Each leg of a 13 kg drone has to be fixed under a flat 2 mm body plate, at a slant.

The leg is a round tube of 16 mm outside diameter, splayed outward by 16.5° from the vertical. Use as datum the point where its axis meets the plate's underside. The tube ends 5.6 mm short of that point. The plate has four holes for M3 x 6 screws from above: two 7 mm outboard of the datum and 23 mm apart, two 13 mm inboard and 22 mm apart.

A hard landing puts 64 N straight up into the foot, 416 mm down the leg from the datum. The leg must come out for replacement, and must not work loose from vibration. The parts see mud, spray and rinsing. Four to a drone, so 1,200 a year.

The slant turns 64 N into 18 N across the leg. Over the 416 mm from the foot to the plate this is 7.6 N m. The screw rows are 20 mm apart, so it pulls at about 380 N on a pair, or 190 N a screw. 6061-T6 threads take that easily, and the piece can be milled and anodised.

The collar and head are cut square to the leg. Only the top face and its screw holes are slanted, on an angle plate, so the bore itself stays simple. The head is 30 mm wide and about 34 mm long, which takes in all four screws.

The collar is 19.5 mm outside and grips the tube over 35 mm. A 1 mm slit and two M2.5 pinch screws, 16.8 mm apart, close its lower two thirds, and the leg slides out when they are loosened.

A gusset 4 mm thick runs from the head's inboard edge to the collar, 30 mm down, and stiffens the corner where the bending is greatest.

The part in FreeCAD (millimetres):

```python
"""Leg socket, from the point where the leg's axis meets the plate's underside. Z runs up the leg and Y inboard, so the plate lies at a slant here."""

import math
import FreeCAD as App
import Part
from FreeCAD import Vector

ARM_Z = 436
LEG_D = 16
PLATE_T = 2
LEG_BORE = LEG_D + 0.1
SLIT = 1
LEAD_IN = 0.5
MILL_R = 3.2
BLEND_R = 5.2
M25_CLEAR = 2.9
PINCH_SEAT = 4.8
FORK_BOTTOM = -19
RIB_W = 10
LUG_R = 3.2
SAW_D = 40
LOWER_Z = ARM_Z + FORK_BOTTOM - PLATE_T
SPLAY = 16.5
LEG_L = 400
FOAM_D = 33
SKID_Z = FOAM_D / 2
COLLAR_D = 19.5
TEE_SEAT = 10
LEG_RUN = (LOWER_Z - SKID_Z) / math.cos(math.radians(SPLAY))
HEAD_W, HEAD_OUT, HEAD_IN, HEAD_T, COLLAR_L, GUSSET_T, GUSSET_L = 30, -15, 19, 6, 41, 4, 30
HEAD_HOLES = [(-11.5, -7), (11.5, -7), (-11, 13), (11, 13)]
COLLAR_PINCH, COLLAR_LUGS = -11.5, (-21, -COLLAR_L + LUG_R)
COLLAR_GRIP, COLLAR_SAW, HEAD_TAP = COLLAR_L - (LEG_RUN - TEE_SEAT - LEG_L), (2 - LEG_D / 2 - SAW_D / 2, -26), 7
X, Z = Vector(1, 0, 0), Vector(0, 0, 1)


def pos(x, y, z=0):
    return App.Placement(Vector(x, y, z), App.Rotation())


def facing(point, way):
    """A place at point whose Z looks along way."""
    return App.Placement(Vector(*point), App.Rotation(Z, Vector(*way)))


def hole(place, d, depth, lead_in=0.0):
    """A flat-bottomed hole below place, with a chamfered mouth."""
    r = d / 2
    shape = Part.makeCylinder(r, depth, Vector(0, 0, -depth))
    if lead_in:
        shape = shape.fuse(Part.makeCone(r, r + lead_in, lead_in, Vector(0, 0, -lead_in)))
    return shape.transformed(place.toMatrix())


def rounded(box, radius, way):
    """Rounds the four edges of a box that run along way."""
    edges = [e for e in box.Edges if abs(e.tangentAt(e.FirstParameter).dot(way)) > 0.99]
    return box.makeFillet(radius, edges)


def blend(shape, on_circle, radius):
    """Rounds the inside corners where ribs meet a circle of that diameter."""
    edges = []
    for e in shape.Edges:
        c = e.CenterOfMass
        if abs(math.hypot(c.x, c.y) - on_circle / 2) < 1e-4 and abs(c.y) > 1:
            edges.append(e)
    return shape.makeFillet(radius, edges)


def pinch_holes(place):
    """Seat, clearance hole and thread for a pinch screw across a slit at place."""
    return [
        hole(place * pos(0, 0, RIB_W), PINCH_SEAT, RIB_W / 2),
        hole(place * pos(0, 0, RIB_W / 2), M25_CLEAR, RIB_W / 2),
        hole(place, 2.5, RIB_W),
    ]


def collar():
    """A leg socket's collar, the rib for the pinch lugs and the gusset."""
    height = COLLAR_L - HEAD_T
    rib_l = LUG_R - COLLAR_PINCH
    tube = Part.makeCylinder(COLLAR_D / 2, height, Vector(0, 0, -COLLAR_L))
    rib = Part.makeBox(RIB_W, rib_l, height, Vector(-RIB_W / 2, -rib_l, -COLLAR_L))
    gusset = Part.makeBox(GUSSET_T, HEAD_IN, height, Vector(-GUSSET_T / 2, 0, -COLLAR_L))
    return blend(tube.multiFuse([rib, gusset]).removeSplitter(), COLLAR_D, BLEND_R)


def collar_relief():
    """What is cut from the rib, above and between the two lugs, and from the gusset."""
    face = COLLAR_D / 2 + 0.4
    relief = []
    for high, low in ((-HEAD_T, COLLAR_LUGS[0] + LUG_R), (COLLAR_LUGS[0] - LUG_R, COLLAR_LUGS[1] + LUG_R)):
        box = Part.makeBox(2 * HEAD_W, 16, high - low, Vector(-HEAD_W, -face - 16, low))
        relief.append(rounded(box, MILL_R, X))
    points = [(face, -COLLAR_L - 8), (HEAD_IN + 8, -COLLAR_L - 8), (HEAD_IN + 8, -HEAD_T), (HEAD_IN, -HEAD_T), (face, -GUSSET_L)]
    outline = Part.makePolygon([Vector(-HEAD_W, y, z) for y, z in points + points[:1]])
    relief.append(Part.Face(outline).extrude(Vector(2 * HEAD_W, 0, 0)))
    return relief


def head():
    box = Part.makeBox(HEAD_W, HEAD_IN - HEAD_OUT, 3 * HEAD_T, Vector(-HEAD_W / 2, HEAD_OUT, -HEAD_T))
    return rounded(box, 4, Z)


plate = App.Placement(Vector(0, 0, 0), App.Rotation(X, SPLAY))
above_plate = Part.makeBox(100, 100, 50, Vector(-50, -50, 0)).transformed(plate.toMatrix())

socket = collar().cut(collar_relief())
socket = socket.fuse(head()).removeSplitter()
socket = socket.cut(above_plate)
socket = socket.cut(hole(facing((0, 0, -COLLAR_L), (0, 0, -1)), LEG_BORE, COLLAR_GRIP, LEAD_IN))
for x, y in HEAD_HOLES:
    socket = socket.cut(hole(plate * pos(x, y), 3, HEAD_TAP))
for z in COLLAR_LUGS:
    for tool in pinch_holes(facing((0, COLLAR_PINCH, z), (1, 0, 0))):
        socket = socket.cut(tool)

saw_y, saw_z = COLLAR_SAW
saw = Part.makeCylinder(SAW_D / 2, SLIT, Vector(-SLIT / 2, saw_y, saw_z), X)
saw_run = Part.makeBox(SLIT, SAW_D, 30, Vector(-SLIT / 2, saw_y - SAW_D / 2, saw_z - 30))
socket = socket.cut(saw.fuse(saw_run).removeSplitter())

result = socket.removeSplitter()
Part.show(result)
```
